Lower housing of a motor-driven quarter-turn valve actuator. Positions are x, y, z in mm from the output axis on the mounting face; angles are from x.
- Valve: ISO 5211 F05 with a 35 recess; also F03, F07.
- Output bush: 28 outside, z 5 to 15, O-ring below.
- Gear-shaft bushes: 8 outside at (-17.5, 46), (2.3, 46.7), (-0.3, 28), tops at z 19.5, 19.5, 20; 12 outside at (-24.9, 18.1), top z 25.6. The first shaft passes through the floor, sealed.
- Lock drum: z 27.5, screws at (-9.5, 55.9), (16, 40.6).
- Gear deck: z 48, 6 mm dowels at (22, 3), (-33, -14).
- Output sector, z 34.6 to 46.3: stop its flanks at 32° and 256°, 18 out, under 73 N m.
- Cover: z 50. Terminal lid: x 59. Two M20 entries.
- Declutch lever: pivot (10, 56), below z 9.5.
- Control board: upright on the deck, back at x 32, lower edge z 35; steady it from behind.
- Mains supply: its earth core goes under an M4 screw at (45, 24, 21.5), facing the lid.

IP67, within 140 x 140. 5,000 a year.

Five shafts, a deck, two end stops and the cable entries all have to keep their places relative to each other, so one casting carries them. At 5,000 a year a die for A380 aluminium pays for itself. Bush seats, dowel holes, stops and joint faces are machined afterwards.

The walls are about 2.5 to 3 mm thick, with 1° draft outside and 1.5° inside. At the F07 hole at (-24.7, -24.7), the deep core from below leaves only 1.2 mm to the inside. The floor's underside is 10 mm above the mounting face, which leaves room for the declutch lever.

A thick wall curves round the output shaft, and its two milled ends stop the sector. At 73 N m and 18 mm radius they take about 4 kN. One deck dowel stands in the same wall.

The foot is flat. A 35 mm spigot would fit the valve's recess but run into the F03 holes, which lie on a 36 mm circle.

The cover and lid joints have grooves 1.4 mm deep for 1.8 mm O-ring cord, a 22 per cent squeeze. A side window, 64 x 26 mm, gives access to the terminals.

The part in build123d (millimetres):

```python
"""Housing."""

from functools import cache
from math import acos, cos, degrees, radians, sin, tan
from build123d import *

SEAT_R = 39
F03 = 36
F05 = 50
F07 = 70
TRAVEL, OVERTRAVEL = 90, 7
TIGHT = 0.03
MID_Y, SIDE, SIDE_R, BACK, BACK_R, FRONT, CORNER_R = 19.5, 45.5, 180, -56, 240, 54, 22
WALL, RIM, RIM_T, DRAFT, CORE_DRAFT = 2.5, 3, 6, 1, 1.5
BOTTOM = 10
FLOOR = 13
SEAM = 50
EAR_Z = 37.5
EAR_R = 4.2
COVER_SCREWS = [(x, MID_Y + side * y) for x, y in ((-52, 37.5), (53, 44)) for side in (-1, 1)]
F05_CORE = 16
LID_X = 59
LID_W = 79
LID_TOP = 47.5
WINDOW = (64, 26, 6)
WINDOW_Z = 29.2
LID_SCREWS = [(MID_Y + side * y, z) for y, z in ((36, 44), (41, 13.6)) for side in (-1, 1)]
ENTRY_X = 37.5
ENTRY_Z = 28.5
ENTRY_OUT = 51
ENTRY_D = 20
GROOVE_W = 2.5
GROOVE_DEEP = 1.4
LID_LAND = 2.6
AXIS, HAND = Vector(0, 0), Vector(-17.5, 46)
LEVER = Vector(10, 56)
LEVER_Z = 9.5
LOCK_MESH = (0.6, 20, 46)
FIRST_MESH = (0.6, 12, 51)
SECOND_MESH = (1, 11, 42)
LAST_MESH = (1.5, 11, 30)
SECTOR_TEETH = 10
LOCK_WAY = 2
SECOND_WAY = 144
FIRST_Z = (20, 25, 33.9)
SECOND_Z = (25.6, 33.6, 46.8)
PINION_Z = (19.5, 25.6)
SMALL_BUSH = (6, 4, 12)
SECOND_BUSH = (10, 7, 18)
OUTPUT_D = 25
COLLAR_D = 29.4
OUTPUT_SEAT = 15
DRUM_Z = (27.5, 36.3)
DRUM_SCREW_R = 15
DRUM_SCREW_WAYS = (142, -24)
CLUTCH_D = 6
OUTPUT_BORE = (OUTPUT_D + 0.4, OUTPUT_D + 3, 2)  # passage, seat for seal and bush, its floor
CLUTCH_BORE = (CLUTCH_D + 0.2, CLUTCH_D + 2, 13.7)
DECK_Z = 48
DECK_T = 3
PARTITION = 23
DECK_SCREWS, POST_WEBS = [(13, -16), (20.5, 55.5), (-44, -4), (-37, 51)], (90, 190, 120)  # the first stands on the stop wall
STOP_R, STOP_CUTTER, DOWEL, FAR_DOWEL, DECK_PIN = 16.3, 5, Vector(22, 3), Vector(-33, -14), (6, 16)  # ISO 8734 dowels
BOARD_X = 32
BOARD_Z = (35, 51, 107.5)
BOARD_REST = 27
EARTH_X = 45
EARTH = (24, 21.5)
EARTH_SEAT = 10


def polar(r, angle):
    return Vector(r * cos(radians(angle)), r * sin(radians(angle)))


def way(v):
    return Vector(1, 0).get_signed_angle(v, Vector(0, 0, 1))


def centres(mesh):
    return mesh[0] * (mesh[1] + mesh[2]) / 2


SECOND = polar(centres(LAST_MESH), SECOND_WAY)
LOCK = HAND + polar(centres(LOCK_MESH), LOCK_WAY)
SPAN = (SECOND - LOCK).length
FIRST = LOCK + polar(centres(FIRST_MESH), way(SECOND - LOCK) + degrees(
    acos((SPAN**2 + centres(FIRST_MESH)**2 - centres(SECOND_MESH)**2) / (2 * SPAN * centres(FIRST_MESH)))))
DECK_TOP = DECK_Z + DECK_T
DOWELS, DOWEL_SEAT = [DOWEL, FAR_DOWEL], (DECK_PIN[0] - TIGHT, DECK_Z, DECK_TOP - DECK_PIN[1])
CORES = [*[(4.4, 20, (FRONT - 1, MID_Y + side * 35.5)) for side in (-1, 1)], (5, 30, (22.6, 5.5)), (5, 30, (9, -21.2)),
         (6.5, 30, (FAR_DOWEL.X, FAR_DOWEL.Y))]  # from below, to keep the casting thin
BEARINGS = [(HAND, SMALL_BUSH, PINION_Z[0]), (LOCK, SMALL_BUSH, PINION_Z[0]), (FIRST, SMALL_BUSH, FIRST_Z[0]), (SECOND, SECOND_BUSH, SECOND_Z[0])]
THRUST_BOSSES = [(flange + 0.5, z - 1, place) for place, (_, _, flange), z in BEARINGS]
BUSH_SEATS = [(HAND, *CLUTCH_BORE[1:], PINION_Z[0]), *[(place, bore + 2, z - length - 0.2, z) for place, (bore, length, _), z in BEARINGS[1:]]]
DRUM_EARS = [polar(DRUM_SCREW_R, a) for a in DRUM_SCREW_WAYS]
DRUM_SCREWS = [LOCK + ear for ear in DRUM_EARS]
SECTOR_HALF = SECTOR_TEETH * 180 / LAST_MESH[2]
STOP_HALF = TRAVEL / 2 + OVERTRAVEL + SECTOR_HALF
STOP_CUTS = [[Vector(r, -side * STOP_CUTTER / 2).rotate(Axis.Z, SECOND_WAY + side * STOP_HALF) for r in (12, 21.3)] for side in (-1, 1)]
F03_HOLES, F05_HOLES, F07_HOLES, BOLT_SEATS = ([polar(r, a) for a in (45, 135, 225, 315)] for r in (F03 / 2, F05 / 2, F07 / 2, SEAT_R))
LEVER_GUIDE = Vector(-17, -4)
LEVER_SCREWS = [LEVER, LEVER + LEVER_GUIDE]
FOOT_TAPS = {"F03 holes": (5, 0, 9, F03_HOLES), "F05 holes": (6, 0, 15, F05_HOLES), "F07 holes": (8, 0, 11, F07_HOLES),  # ISO 5211
             "lever screws": (3, LEVER_Z, LEVER_Z + 6, LEVER_SCREWS)}
TOP_TAPS = {"deck screws": (4, DECK_Z, DECK_Z - 11, DECK_SCREWS), "cover screws": (4, SEAM, EAR_Z - 1.5, COVER_SCREWS),
            "drum screws": (4, DRUM_Z[0], DRUM_Z[0] - 8.3, DRUM_SCREWS)}
FRONT_TAPS = {"lid screws": (4, LID_X, LID_X - 8, LID_SCREWS), "earth screw": (4, EARTH_X, EARTH_X - 9, [EARTH])}
CUT = Mode.SUBTRACT


def rounds(d, z0, z1, at=((0, 0),), taper=0, mode=Mode.ADD, plane=Plane.XY):
    """Round bosses or holes, d across at z0, that run to z1 and narrow by the taper."""
    h = abs(z1 - z0)
    base = Plane((0, 0, z0), x_dir=(1, 0, 0), z_dir=(0, 0, z1 - z0))
    one = Solid.make_cone(d / 2, d / 2 - h * tan(radians(taper)), h, base) if taper else Solid.make_cylinder(d / 2, h, base)
    add([plane * Pos(*p) * one for p in at], mode=mode)


def prism(sketch, z0, z1, taper=0, mode=Mode.ADD, plane=Plane.XY):
    """The sketch at z0, drawn to z1 and narrowing by the taper."""
    solid = Solid.extrude(Pos(0, 0, z0) * sketch.face(), (0, 0, z1 - z0))
    if taper:
        solid = solid.draft([f for f in solid.faces() if abs(f.normal_at().Z) < 0.5], Plane((0, 0, z0), z_dir=(0, 0, z1 - z0)), taper)
    add(plane * solid, mode=mode)


def level(shape, value, axis=Axis.Z):
    """The edges that lie in one plane across the axis."""
    return [e for e in shape.edges() if all(abs((e @ t).dot(axis.direction) - value) < 1e-3 for t in (0, 0.3, 0.5))]


def wedge(r, start, end):
    return Face(Wire.make_polygon([(0, 0), *[polar(r, start + (end - start) * k / 4) for k in range(5)]]))


def slot(x, length, width):
    with BuildSketch() as s:
        with Locations((x, 0)):
            SlotOverall(length, width)
    return s.sketch


def band(outline, width):
    """A strip along the edge of a sketch."""
    rim = outline.wire()
    return Face(rim.offset_2d(width / 2)) - Face(rim.offset_2d(-width / 2))


def plan(grow=0, front_r=4):
    """The walls seen from above."""
    with BuildSketch() as s:
        with Locations((BACK + BACK_R, MID_Y)):
            Circle(BACK_R + grow)
        for side in (-1, 1):
            with Locations((0, MID_Y + side * (SIDE_R - SIDE))):
                Circle(SIDE_R + grow, mode=Mode.INTERSECT)
        split(bisect_by=Plane.YZ.offset(FRONT + grow), keep=Keep.BOTTOM)
        fillet(s.vertices().sort_by(Axis.X)[:2], CORNER_R + grow if grow <= 0 else 3)
        fillet(s.vertices().sort_by(Axis.X)[-2:], front_r)
    return s.sketch


def front_ear(x, y):
    inward = 1 if y < MID_Y else -1
    with BuildSketch() as s:
        Polygon(*[(x + u, y + inward * v) for u, v in ((-2, -EAR_R), (FRONT + RIM - x - 0.3, -EAR_R), (FRONT + RIM - x, 8), (-13, 8))][::inward], align=None)
        fillet([v for v in s.vertices() if abs(v.Y - y) < 5], 3.5)
    return s.sketch


@cache
def rim_outline():
    """The flange of housing and cover, with ears for the screws."""
    with BuildSketch() as s:
        add(plan(RIM, 1))
        for screw in COVER_SCREWS[2:]:
            add(front_ear(*screw))
        with Locations(*COVER_SCREWS[:2]):
            Circle(EAR_R)
    return s.sketch


def window(grow=0):
    with BuildSketch() as s:
        with Locations((MID_Y, WINDOW_Z)):
            RectangleRounded(WINDOW[0] + 2 * grow, WINDOW[1] + 2 * grow, WINDOW[2] + grow)
    return s.sketch


def lid_outline():
    with BuildSketch() as s:
        with Locations((MID_Y, (BOTTOM + LID_TOP) / 2)):
            RectangleRounded(LID_W, LID_TOP - BOTTOM, 3.5)
        SlotCenterPoint((MID_Y, LID_SCREWS[2][1]), LID_SCREWS[2], 2 * (LID_SCREWS[2][1] - BOTTOM))
    return s.sketch


def housing_room(top=SEAM):
    with BuildSketch() as s:
        add(plan(-WALL + (top - SEAM) * tan(radians(CORE_DRAFT)), 11))
    with BuildPart() as p:
        prism(s.sketch, top, FLOOR, CORE_DRAFT)
        fillet(level(p, FLOOR), 1.5)
    return p.part


def rooted(outline, top):
    """A die-cast boss or rib, with draft and a fillet at its root."""
    with BuildPart() as p:
        rounds(200, FLOOR - 1, FLOOR)
        prism(outline, top, FLOOR - 0.5, -CORE_DRAFT if top > 30 else -3)
        fillet(p.edges(Select.NEW), 1)
    return p.part


def stop_wall():
    """Curves round the output shaft; the sector's flanks meet its two ends, and a dowel ties it to the deck."""
    (x, y), edge = DECK_SCREWS[0], PARTITION + 0.5
    with BuildSketch() as s:
        Polygon((-20, -32), (x + 3, -32), (x + 3, y + 5), DOWEL + Vector(6, -3), DOWEL + Vector(6, 2), (edge, DOWEL.Y + 6), (edge, 30), (-20, 30), align=None)
        fillet(s.vertices(), 4)
        add(wedge(60, SECOND_WAY + STOP_HALF, SECOND_WAY - STOP_HALF + 360), mode=Mode.INTERSECT)
        Circle(STOP_R, mode=CUT)
        with Locations((1, -8.3)):  # thins it along the side wall
            Circle(9, mode=CUT)
        fillet(s.vertices().sort_by(Axis.Y)[-1], 0.5)
    return s.sketch


@cache
def housing_casting(stock=0):
    top = SEAM + stock
    bosses = [(34, OUTPUT_SEAT + 0.5, AXIS), *[(d, high + stock, place) for d, high, place in THRUST_BOSSES],
              *[(11, 19.3, hole) for hole in F05_HOLES], *[(12, 17, hole) for hole in F07_HOLES], *[(6.5, 19, hole) for hole in LEVER_SCREWS],
              *[(8, DECK_Z + stock, hole) for hole in DECK_SCREWS], *[(8, DRUM_Z[0] + stock, hole) for hole in DRUM_SCREWS]]
    ribs = [(stop_wall(), DECK_Z - 0.4), (Pos(PARTITION, 41) * Face.make_rect(1.6, 54), DECK_Z - 3),
            (Pos(FAR_DOWEL) * Rot(0, 0, 260) * slot(5, 20, 10), DECK_Z - 0.4),
            *[(Pos(post) * Rot(0, 0, turn) * pocket(0, 16, 5, 1), DECK_Z - 1) for post, turn in zip(DECK_SCREWS[1:], POST_WEBS)],
            *[(Pos(post) * Rot(0, 0, turn) * pocket(0, 7, 5, 1), DRUM_Z[0] - 1) for post, turn in zip(DRUM_SCREWS, (90, 0))],
            (Pos(0, BOARD_REST) * pocket(PARTITION, BOARD_X - 0.3, 2.5, 1), BOARD_Z[0] + 3),
            (Pos(0, EARTH[0]) * pocket(EARTH_X - 6, EARTH_X + 0.3, 8, 1), EARTH[1] + 4)]
    with BuildPart() as inside:  # bearing bosses, posts, stop wall, partition, board rest and earth lug
        for d, high, place in bosses:
            add(rooted(Pos(place) * Face(Wire.make_circle(d / 2)), high))
        for outline, high in ribs:
            add(rooted(outline, high))
        prism(plan(-1.5), top, FLOOR - 0.5, DRAFT, Mode.INTERSECT)
    with BuildSketch() as foot:
        Circle(20)
        with Locations(*F05_HOLES):
            Circle(6.2)
        fillet([v for v in foot.vertices() if abs(Vector(v).length - 20) < 0.01 and abs(v.Y) > 1], 2)
    with BuildPart() as column:  # one boss of the foot runs up the wall and ends in a slope
        prism(Pos(F07_HOLES[2]) * Rot(0, 0, 90) * slot(2, 17.6, 13.6), -stock, SEAM - RIM_T, -CORE_DRAFT)
        split(bisect_by=Plane((0, -32.2, 34), z_dir=(0, -2, 1)), keep=Keep.BOTTOM)
    with BuildPart() as p:
        prism(plan(), SEAM - RIM_T, BOTTOM, DRAFT)
        fillet(level(p, BOTTOM), 2.5)
        prism(rim_outline(), top, SEAM - RIM_T, DRAFT)
        for screw in COVER_SCREWS[2:]:
            prism(front_ear(*screw), top, EAR_Z, DRAFT)
        for x, y in COVER_SCREWS[:2]:
            with BuildSketch(mode=Mode.PRIVATE) as ear:
                SlotCenterPoint((x + 4, y + (4 if y < MID_Y else -4)), (x, y), 2 * EAR_R - 0.4)
            prism(ear.sketch, SEAM - RIM_T, EAR_Z, 2)
        prism(lid_outline(), ENTRY_X - 3, LID_X + stock, plane=Plane.YZ)
        for side in (-1, 1):
            rounds(27, side * (ENTRY_OUT + stock) - MID_Y, side * 34 - MID_Y, [(ENTRY_X, ENTRY_Z)], -2, plane=Plane.XZ)
        prism(foot.sketch, -stock, FLOOR, -1.5)
        rounds(13.6, -stock, 16, F07_HOLES[:2] + F07_HOLES[3:], -CORE_DRAFT)
        rounds(8, LEVER_Z - stock, FLOOR, LEVER_SCREWS, -5)
        add(column.part)
        add(housing_room(top), mode=CUT)
        add(inside.part)
        prism(window(), LID_X + stock, FRONT - 8, 2, CUT, Plane.YZ)
        rounds(OUTPUT_D - 0.5, OUTPUT_SEAT + 3, -stock, taper=1.5, mode=CUT)
        rounds(DECK_PIN[0] - 0.7, *DOWEL_SEAT[1:], DOWELS, 3, CUT)
        for place, d, floor, high in BUSH_SEATS[1:]:
            rounds(d - 0.8, high, floor + 0.5, [place], 3, CUT)
        rounds(4.8, DECK_Z, 33, [(8, -20.8)], 2, CUT)
        rounds(3.1, DECK_Z + stock, DECK_Z - 9, DECK_SCREWS, 2, CUT)
        rounds(3.1, top, SEAM - 8.5, COVER_SCREWS, 2, CUT)
        rounds(3.1, LID_X + stock, LID_X - 8.5, LID_SCREWS, 2, CUT, Plane.YZ)
        for d, high, hole in CORES:
            rounds(d, BOTTOM, high, [hole], 2, CUT)
        rounds(OUTPUT_D + 2.4, OUTPUT_SEAT + 3, 2.5, taper=1.5, mode=CUT)
        rounds(3.9, -stock, 9, F03_HOLES, 2, CUT)
        rounds(4.8, -stock, F05_CORE, F05_HOLES, 1.5, CUT)
        for hole, deep in zip(F07_HOLES, (12, 12, 32, 12)):
            rounds(6.4, -stock, deep, [hole], 2, CUT)
        for side in (-1, 1):
            rounds(ENTRY_D - 2, side * (ENTRY_OUT + stock) - MID_Y, side * 30 - MID_Y, [(ENTRY_X, ENTRY_Z)], 2, CUT, Plane.XZ)
    return p.part


def pocket(x0, x1, width, corner):
    with BuildSketch() as s:
        with Locations(((x0 + x1) / 2, 0)):
            RectangleRounded(x1 - x0, width, corner)
    return s.sketch


with BuildPart() as p:
    add(housing_casting())
    for place, (passage, *_) in ((AXIS, OUTPUT_BORE), (HAND, CLUTCH_BORE)):
        rounds(passage, 0, PINION_Z[0], [place], mode=CUT)
    for place, *size in [(AXIS, *OUTPUT_BORE[1:], PINION_Z[0]), *BUSH_SEATS]:
        rounds(*size, [place], mode=CUT)
    rounds(COLLAR_D + 1, OUTPUT_SEAT, OUTPUT_SEAT + 5, mode=CUT)
    rounds(*DOWEL_SEAT, DOWELS, mode=CUT)
    for ends in STOP_CUTS:
        with BuildSketch(Plane.XY.offset(SECOND_Z[1])):
            SlotCenterPoint((ends[0] + ends[1]) / 2, ends[1], STOP_CUTTER)
        extrude(amount=DECK_Z - SECOND_Z[1], mode=CUT)
    for tapped in (FOOT_TAPS | TOP_TAPS).values():
        rounds(*tapped, mode=CUT)
    for tapped in FRONT_TAPS.values():
        rounds(*tapped, mode=CUT, plane=Plane.YZ)
    rounds(EARTH_SEAT, EARTH_X, EARTH_X + 2, [EARTH], mode=CUT, plane=Plane.YZ)
    for side in (-1, 1):
        rounds(ENTRY_D, side * ENTRY_OUT - MID_Y, side * 30 - MID_Y, [(ENTRY_X, ENTRY_Z)], mode=CUT, plane=Plane.XZ)
    prism(band(plan(), GROOVE_W), SEAM, SEAM - GROOVE_DEEP, mode=CUT)
    prism(band(window(LID_LAND), GROOVE_W), LID_X, LID_X - GROOVE_DEEP, mode=CUT, plane=Plane.YZ)

result = p.part
```
